Please design the closure for the hollow shank of a deburring holder. The datum is the shank's rear end, and nothing may stand out from it. There is a recess 14.4 mm across and 1.7 mm deep, then an M12 x 1 thread down to 8.7 mm. Inside, a screw head 7.6 mm across comes back as far as 7.8 mm and must not be touched. The closure carries no spring force. Each stroke of the spindle moves 2 cm³ of air, which has to pass through it and through a replaceable felt disc, 9 mm across and 1 mm thick. The user's 5 mm hexagon key must not be able to push the felt out. The holder turns at 15,000 rpm, and the closure is removed at every spring change. We build 1,500 holders a year.

With no spring behind it, the plug needs little strength. It is turned from free-cutting steel 11SMnPb30, its socket is broached, and it is blackened.

The 14 mm head is 1.5 mm thick, seats in the recess and lies 0.2 mm below the shank's end. The plug is 6.5 mm long and ends 1.1 mm short of the screw head.

The socket is 5.1 mm across flats and 3.2 mm deep, with 0.5 mm more for the broach's chips. From there a 4 mm hole leads the air on. It is too small for the 5 mm key, so the key can't reach the felt. The felt sits in a 9 mm pocket behind a lip of 7 mm bore, and is tucked in from the inner end. A neck under the head lets the threading tool run out.

The model, in build123d:

```python
"""Plug. Z = 0 is the head's outer face, 0.2 mm inside the shank's end, and Z points into the shank."""

from build123d import *

edge_break = 0.3
lead_in = 0.5
plug_thread = 12
plug_l = 6.5
plug_head_d = 14
plug_head_l = 1.5
plug_key, key_play, socket_l, chip_room = 5, 0.1, 3.2, 0.5  # for a 5 mm hexagon key
vent_d = 4  # too small for the key, which so can't reach the filter
plug_neck_d, plug_neck_l = 10.6, 1.5
filter_d, filter_t, filter_lip_d, filter_lip_l = 9, 1, 7, 0.8  # dry felt, tucked behind a lip


def rims(part, *circles):
    """The circular edges about Z at the given (z, diameter)."""
    return [e for e in part.edges().filter_by(GeomType.CIRCLE)
            if any((e.arc_center - Vector(0, 0, z)).length < 1e-3 and abs(2 * e.radius - d) < 1e-3 for z, d in circles)]


def stepped(start, *steps):
    """Half section of a stepped round from z = start; each step is (diameter, z of its end)."""
    corners = [(0, start)]
    for d, end in steps:
        corners += [(d / 2, corners[-1][1]), (d / 2, end)]
    with BuildSketch(Plane.XZ) as section:
        Polygon(*corners, (0, corners[-1][1]), align=None)
    return section.sketch


lip = plug_l - filter_lip_l
with BuildPart() as plug:
    revolve(stepped(0, (plug_head_d, plug_head_l), (plug_neck_d, plug_head_l + plug_neck_l), (plug_thread, plug_l)), Axis.Z)
    chamfer(rims(plug, (plug_l, plug_thread)), lead_in)
    with BuildSketch():
        RegularPolygon((plug_key + key_play) / 2, 6, major_radius=False)
    extrude(amount=socket_l, mode=Mode.SUBTRACT)
    revolve(stepped(socket_l, (plug_key, socket_l + chip_room), (vent_d, lip - filter_t), (filter_d, lip), (filter_lip_d, plug_l)),
            Axis.Z, mode=Mode.SUBTRACT)
    chamfer(rims(plug, (0, plug_head_d)), edge_break)

result = plug.part
```
